Five times a year, a tubular pressure hull for 500 m of sea water (5.0 MPa, proof 7.5 MPa) needs its rear end closed for good, by welding to an aluminium tube of 106 mm bore and 120 mm outside, whose last 42 mm are turned down to 118 mm after welding. Taking the tube's end as datum, the closed hull must end 60 mm behind it, flat against a collar with a 118.2 mm bore, whose six M6 screws on a 44 mm radius reach 15 mm into the hull; inside, a plastic chassis disc of 99.7 mm, with its rear face 28 mm behind the datum, must be guided in blind from the front and held central. The disc must still slide at 50 °C.

The screws decide the floor. They reach 15 mm in, so the holes are tapped 17 mm deep, and a 28 mm floor keeps 11 mm of sound metal between sea and electronics. As a clamped plate the full floor sees only 0.75 x 5 x (50.15/28)² = 12 MPa.

The hollow is 32 mm deep, 4 mm more than the disc needs. It starts at the tube's 106 mm and narrows over 18 mm to a socket of 100.3 mm, so the disc finds its own way in. The 0.6 mm of play covers the plastic's extra growth, 0.26 mm from 20 to 50 °C, with some left for weld shrinkage.

It is turned from 6061-T6 bar, which welds to an aluminium hull. The outside is 118 mm, and the front edge is bevelled down to a 2 mm root face for a full-depth weld. After welding, the bead and the tube's end are turned down to the closure's 118 mm, running true to it, because the collar's bore leaves only 0.1 mm all round.

CAD program (FreeCAD, mm):

```python
"""Rear closure."""

import math
import FreeCAD as App
import Part
from FreeCAD import Vector

LEAD_IN = 1
HULL_D = 120
HULL_BORE = 106
SEAM_VEE, SEAM_DEPTH = 3, 5  # counted from the tube's 120 mm, so the vee is 4 deep here; the weld fuses the whole wall, over a backing mandrel that is drawn out, and its filler is left off
CLOSURE_L, CLOSURE_FLOOR = 60, 28
CLOSURE_SOCKET_L, CLOSURE_PLAY = 14, 0.6  # the chassis' rear disc runs down a cone into this socket, and still slides there on a hot deck
HULL_SEAT_D = 118
HULL_SCREW, HULL_SCREW_R, HULL_TAP_DEPTH = (6, 20), 44, 17
HULL_SCREW_ANGLES = range(0, 360, 60)
REAR_DISC_D = 99.7


def polar(radius, angle):
    return radius * math.cos(math.radians(angle)), radius * math.sin(math.radians(angle))


def eased(corners):
    """The points of a turned outline. A third number on a corner chamfers it."""
    points = []
    for k, (r, z, *cut) in enumerate(corners):
        for other in (corners[k - 1], corners[(k + 1) % len(corners)]) if cut else ():
            share = cut[0] / math.dist((r, z), other[:2])
            points.append((r + (other[0] - r) * share, z + (other[1] - z) * share))
        points += [] if cut else [(r, z)]
    return points


def half_section(corners):
    """The face that is revolved about Z."""
    points = [Vector(r, 0, z) for r, z in eased(corners)]
    return Part.Face(Part.makePolygon(points + points[:1]))


def weld_bevel(outside, z, inward):
    """Half the vee of a girth weld, from the root face out; inward is the way along Z in which the metal lies."""
    root = HULL_D / 2 - SEAM_DEPTH
    return [(root, z), (outside / 2, z + inward * SEAM_VEE * (outside / 2 - root) / SEAM_DEPTH)]


CLOSURE_DEPTH, CLOSURE_BORE = CLOSURE_L - CLOSURE_FLOOR, REAR_DISC_D + CLOSURE_PLAY
CLOSURE_HOLLOW = [(HULL_BORE / 2, 0), (CLOSURE_BORE / 2, CLOSURE_DEPTH - CLOSURE_SOCKET_L), (CLOSURE_BORE / 2, CLOSURE_DEPTH)]
HULL_SCREWS = [polar(HULL_SCREW_R, a) for a in HULL_SCREW_ANGLES]

closure = half_section([*CLOSURE_HOLLOW, (0, CLOSURE_DEPTH), (0, CLOSURE_L), (HULL_SEAT_D / 2, CLOSURE_L, LEAD_IN), *reversed(weld_bevel(HULL_SEAT_D, 0, 1))]).revolve(Vector(0, 0, 0), Vector(0, 0, 1), 360)
for x, y in HULL_SCREWS:
    closure = closure.cut(Part.makeCylinder(HULL_SCREW[0] / 2, HULL_TAP_DEPTH, Vector(x, y, CLOSURE_L), Vector(0, 0, -1)))

result = closure
Part.show(result)
```
